- A soft cover over the turning seam of a robot arm's joint. It hides the screws and keeps splashed ice cream mix out.
- Datum: the seam, on the joint's axis.
- Link that it stays with: a seat of 87 mm diameter on one side, reaching 13 from the seam.
- Link that turns: a seat of 86.4 mm diameter on the other side, reaching 13.3 from the seam.
- Both seats end at shoulders of 90 mm. Flush M3 screw heads lie in each, 6.5 from the seam.
- Motion: up to 175° each way at 180°/s, all day, without drag on the turning link.
- It comes off by hand to reach the screws.
- Wiped daily with cleaner; food nearby.
- 360 a year.

A plain sleeve that grips one link would also grip the other, and it would rub at every move. So the bore has a step. On one side of the seam it is 85.2 mm and is stretched by 2 % over the 87 mm seat, which holds it without glue. Past the seam it opens to 87.2 mm, a skirt that stands 0.4 mm clear of the turning link. The gap is small enough to turn splashes away, but it is no seal against a jet.

The band is 26 wide and covers both rows of screws. The skirt ends 0.3 mm short of the turning shoulder. Outside it measures 90.3 free and about 92 where it is stretched, so it stands 1 mm proud of the 90 mm links.

Silicone stretches on and off by hand, and withstands cleaner. A sleeve cut from extruded tube can't have the step, so the band is pressed in a simple two-part mould that parts at the skirt's end.

The part in build123d (millimetres):

```python
"""Joint band. It grips the link that holds the motor. Past the seam its bore steps out to a skirt, which stands clear of the link that turns. The step is a cone 1 long, which ends 0.3 short of the seam."""

import math
from build123d import *

LEAD = 0.5  # lead-in chamfer
PITCH = {3: 0.5, 4: 0.7, 5: 0.8, 6: 1, 8: 1.25}
JOINT_D = 90
SEAM = 0.3
BAND_W, BAND_SEAT, BAND_PLAY, BAND_GAP, TUBE_BAND_W = 26, 87, 0.6, 0.4, 10
BELOW = (Align.CENTER, Align.CENTER, Align.MAX)


def segments(points, closed=True):
    """Lines (a, b) and arcs (a, mid, b) through corners (u, v), (u, v, chamfer) or (u, v, 0, radius)."""
    at, runs = [Vector(*p[:2]) for p in points], []
    for k, p in enumerate(points):
        if not any(p[2:]):
            runs.append([at[k]])
            continue
        back, on = (at[k - 1] - at[k]).normalized(), (at[(k + 1) % len(at)] - at[k]).normalized()
        half = math.radians(back.get_angle(on)) / 2
        leg = p[2] or p[3] / math.tan(half)
        crown = [] if p[2] else [at[k] + (back + on).normalized() * p[3] * (1 / math.sin(half) - 1)]
        runs.append([at[k] + back * leg, *crown, at[k] + on * leg])
    out = []
    for k, run in enumerate(runs):
        if len(run) > 1:
            out.append(tuple(run))
        following = runs[(k + 1) % len(runs)][0]
        if (closed or k + 1 < len(runs)) and (following - run[-1]).length > 1e-6:
            out.append((run[-1], following))
    return out


def outline(points, plane=Plane.XY):
    """A sketch from its corners."""
    with BuildSketch(plane) as sketch:
        with BuildLine():
            for run in segments(points):
                Line(*run) if len(run) == 2 else ThreePointArc(*run)
        make_face()
    return sketch.sketch


def half_section(points):
    """The sketch (radius, z) of a piece that is turned about z."""
    return outline(points, Plane.XZ)


def drill(*patterns):
    """Cuts hole patterns into the part that is being built."""
    for h in patterns:
        with Locations(*h.places):
            Cylinder(h.d / 2, h.depth, align=BELOW, mode=Mode.SUBTRACT)
            if h.drilled_depth > h.depth:
                Cylinder((h.d - PITCH[h.d]) / 2, h.drilled_depth, align=BELOW, mode=Mode.SUBTRACT)
            if h.sink:
                Cone(h.d / 2 - 0.2, h.sink / 2, (h.sink - h.d) / 2 + 0.2, align=BELOW, mode=Mode.SUBTRACT)
            if h.counter:
                Cylinder(h.counter[0] / 2, h.counter[1], align=BELOW, mode=Mode.SUBTRACT)


def make_turned(profile, *patterns):
    """A turned piece with its holes."""
    with BuildPart() as part:
        revolve(half_section(profile), Axis.Z)
        drill(*patterns)
    return part.part


RUNNING_SEAT = BAND_SEAT - BAND_PLAY


def band_sizes(tube=None):
    """Bore, outside and width of a silicone band; it is stretched 2% over its seat."""
    return (tube.d - 3.4, tube.d + 0.3, TUBE_BAND_W) if tube else (BAND_SEAT - 1.8, JOINT_D + 0.3, BAND_W)


(bore, d, w), skirt = band_sizes(), RUNNING_SEAT + 2 * BAND_GAP

result = make_turned([(bore / 2, -w / 2, LEAD), (d / 2, -w / 2), (d / 2, w / 2), (skirt / 2, w / 2), (skirt / 2, -SEAM), (bore / 2, -SEAM - 1)])
```
